A V-tail aircraft steers and pitches with a narrow hinged flap on each tail panel; this is the left one, 60 a year. The datum is its inner end, on the hinge line. That line is swept back 4.6° toward the tip, while both ends of the flap's room lie fore and aft, not square to the hinge. The fixed panel leaves room for a flap about 174 mm long. It turns 35° each way on a 2 mm carbon rod that runs its full length and is held beyond both ends. The panel's hollow allows a nose radius of up to 3.7 mm at the inner end and 3.3 mm at the outer. The panel's trailing edge continues about 26 mm behind the hinge inside and 27 mm outside. A horn, 2.1 mm thick and 10 mm long at its foot, enters from below, 34 mm out and from 3.5 mm behind the hinge. A stalled servo pulls on it with 14 N, 14 mm below the hinge. The flap should be light, and it works in the sun.

The flap has a round nose about the hinge and two flats that run to a 1 mm trailing edge. The nose radius falls from 3.3 to 2.9 mm, which leaves about 0.4 mm to the panel's hollow at any angle.

The horn's 14 N enter near the inner end, so the flap is solid there, out to 4 mm past the horn's middle. A slot of 2.4 × 10.3 mm takes its foot and the glue. Beyond that only air loads the flap, and it is hollow from 2.2 mm behind the hinge, with 0.8 mm walls. The nose stays solid round the rod.

A long tight bore would bind on the rod. Only 6 mm at each end are therefore reamed, to 2.03 mm, and the bore between them is printed 2.4 mm wide.

It is printed in ASA, which stands the sun, upright on the solid inner end. So slender a piece needs a wide brim there. The hollow is open at the outer end.

The model, in CadQuery:

```python
"""Left ruddervator.

The datum, its inner end on the hinge line, lies at x = 52, y = 553, z = 0.
x runs outboard along the panel's span, y aft, and z up, square to the panel.
"""

import math
import cadquery as cq

SKIN = 0.8  # two beads; all skins and webs
SLIDE_PLAY = 0.3  # on the rod's diameter, just outside the reamed lands
EDGE = 1.0  # thickness of trailing edges
LEAD_IN = 0.3
HINGE_ROD_D = 2
END_GAP = 0.6
HINGE_REAM, HINGE_LAND, HINGE_WIDE = 2.03, 6, 2.4  # all hinge rods lie in short reamed lands; between these their sleeves are printed wide
TAIL_TIP = 226.5  # seam at the ruddervator's outer end, to print without support
TAIL = [(46, 429, 578, 10), (120, 453, 585, 9.3), (200, 479, 592, 8.5), (245, 497, 595, 8), (269, 511, 590, 8), (283, 527, 583, 7.5), (290.5, 543, 575, 6), (293, 553, 568, 4)]
RUDDER_X, RUDDER_Y, RUDDER_SWEEP, RUDDER_R, RUDDER_ROD_LONG = 52, 553, 4.6, (3.3, 2.9), 193
RUDDER_ROD_X = 46.3
RUDDER_HORN_X = 86
HORN_T = 2.1
HORN = [(3.5, 0), (13.5, 0), (13.5, -2), (2.8, -17.2), (-3, -17.2), (-3, -12), (3.5, -5.6)]


def fair(rows, at):
    """The row at that place, on curves that pass through the given rows and never overshoot them."""
    k = min(max(sum(row[0] <= at for row in rows) - 1, 0), len(rows) - 2)
    step = rows[k + 1][0] - rows[k][0]
    t, out = (at - rows[k][0]) / step, []
    for column in range(1, len(rows[0])):
        rates = [(b[column] - a[column]) / (b[0] - a[0]) for a, b in zip(rows, rows[1:])]
        slopes = [rates[0], *(2 * p * q / (p + q) if p * q > 0 else 0 for p, q in zip(rates, rates[1:])), rates[-1]]
        out.append((1 + 2 * t) * (1 - t) ** 2 * rows[k][column] + t * t * (3 - 2 * t) * rows[k + 1][column]
                   + step * t * (1 - t) * ((1 - t) * slopes[k] - t * slopes[k + 1]))
    return out


def tan(degrees):
    return math.tan(math.radians(degrees))


def hex_bar(start, end, flats, corner=(0, 0, 1)):
    """Six-sided, with an edge toward corner."""
    way = end - start
    plane = cq.Plane(origin=start, xDir=corner, normal=way)
    return cq.Workplane(plane).polygon(6, 2 * flats / math.sqrt(3)).extrude(way.Length)


def hinge_way(start, way, long, lands):
    """A hinge rod's way: printed wide, but for the lands (mouth and end along it), which are reamed; each mouth has a lead-in."""
    wide, fit = (HINGE_ROD_D + SLIDE_PLAY) / 2, HINGE_REAM / 2
    profile = [(-2, wide), (long, wide)]
    for mouth, end in lands:
        step = math.copysign(LEAD_IN, end - mouth)
        profile += [(mouth - 2 * step, wide), (mouth - step, fit + 2 * LEAD_IN), (mouth + step, fit), (end, fit), (end + step, wide)]
    return (
        cq.Workplane(cq.Plane(origin=start, xDir=way, normal=(0, 0, 1)))
        .polyline([(-2, 0), *sorted(profile), (long, 0)])
        .close()
        .revolve(360, (0, 0), (1, 0))
    )


def flap_section(x, hinge, radius, trail, inset=0.0):
    """A control surface: a round nose about the hinge (y) and two flats to the trailing edge (y)."""
    lean = (radius - EDGE / 2) / (trail - hinge)
    nose_r = radius - inset
    nose_y, nose_z = hinge + lean * nose_r, math.sqrt(1 - lean**2) * nose_r
    end_y, end_z = (hinge + (nose_r - 0.4) / lean, 0.4) if inset else (trail, EDGE / 2)
    return (
        cq.Workplane("YZ", origin=(x, 0, 0))
        .moveTo(nose_y, nose_z)
        .threePointArc((hinge - nose_r, 0), (nose_y, -nose_z))
        .lineTo(end_y, -end_z)
        .lineTo(end_y, end_z)
        .close()
        .val()
    )


RUDDER_LANDS = [(x, x + way * HINGE_LAND) for x, way in ((RUDDER_X, 1), (TAIL_TIP - END_GAP, -1))]


def rudder_hinge(x):
    return cq.Vector(x, RUDDER_Y + (x - RUDDER_X) * tan(RUDDER_SWEEP), 0)


RUDDER_WAY = (rudder_hinge(1) - rudder_hinge(0)).normalized()


def horn_slot():
    return (
        cq.Workplane(cq.Plane(origin=rudder_hinge(RUDDER_HORN_X), xDir=RUDDER_WAY, normal=(0, 0, 1)))
        .moveTo(0, (HORN[0][0] + HORN[1][0]) / 2)
        .rect(HORN_T + 0.3, HORN[1][0] - HORN[0][0] + 0.3)
        .extrude(-12)
    )


def rudder_radius(x):
    return RUDDER_R[0] + (RUDDER_R[1] - RUDDER_R[0]) * (x - RUDDER_X) / (TAIL_TIP - RUDDER_X)


def rudder_rod_bore(*lands):
    start = rudder_hinge(RUDDER_ROD_X)
    return hinge_way(start, RUDDER_WAY, RUDDER_ROD_LONG + 0.3,
                     [[(rudder_hinge(x) - start).dot(RUDDER_WAY) for x in land] for land in lands])


def behind_hinge(ahead, x):
    """All that lies aft of a line so far ahead of the ruddervator's hinge."""
    return (
        cq.Workplane("XY")
        .polyline([(x[0], rudder_hinge(x[0]).y - ahead), (x[1], rudder_hinge(x[1]).y - ahead), (x[1], 650), (x[0], 650)])
        .close()
        .extrude(20, both=True)
    )


def rudder_loft(x0, x1, inset=0.0):
    sections = [flap_section(x, rudder_hinge(x).y, rudder_radius(x), fair(TAIL, x)[1], inset) for x in (x0, x1)]
    return cq.Workplane(obj=cq.Solid.makeLoft(sections, True))


def make_left_ruddervator():
    x0, x1 = RUDDER_X, TAIL_TIP - END_GAP
    room = rudder_loft(RUDDER_HORN_X + 4, x1 + 1, SKIN).intersect(behind_hinge(-2.2, (0, 300)))
    return (
        rudder_loft(x0, x1)
        .cut(room)
        .cut(rudder_rod_bore(*RUDDER_LANDS))
        .cut(horn_slot())
        .cut(hex_bar(rudder_hinge(RUDDER_LANDS[0][1] + 1), rudder_hinge(RUDDER_LANDS[1][1] - 1), HINGE_WIDE))
    )


result = make_left_ruddervator()
```
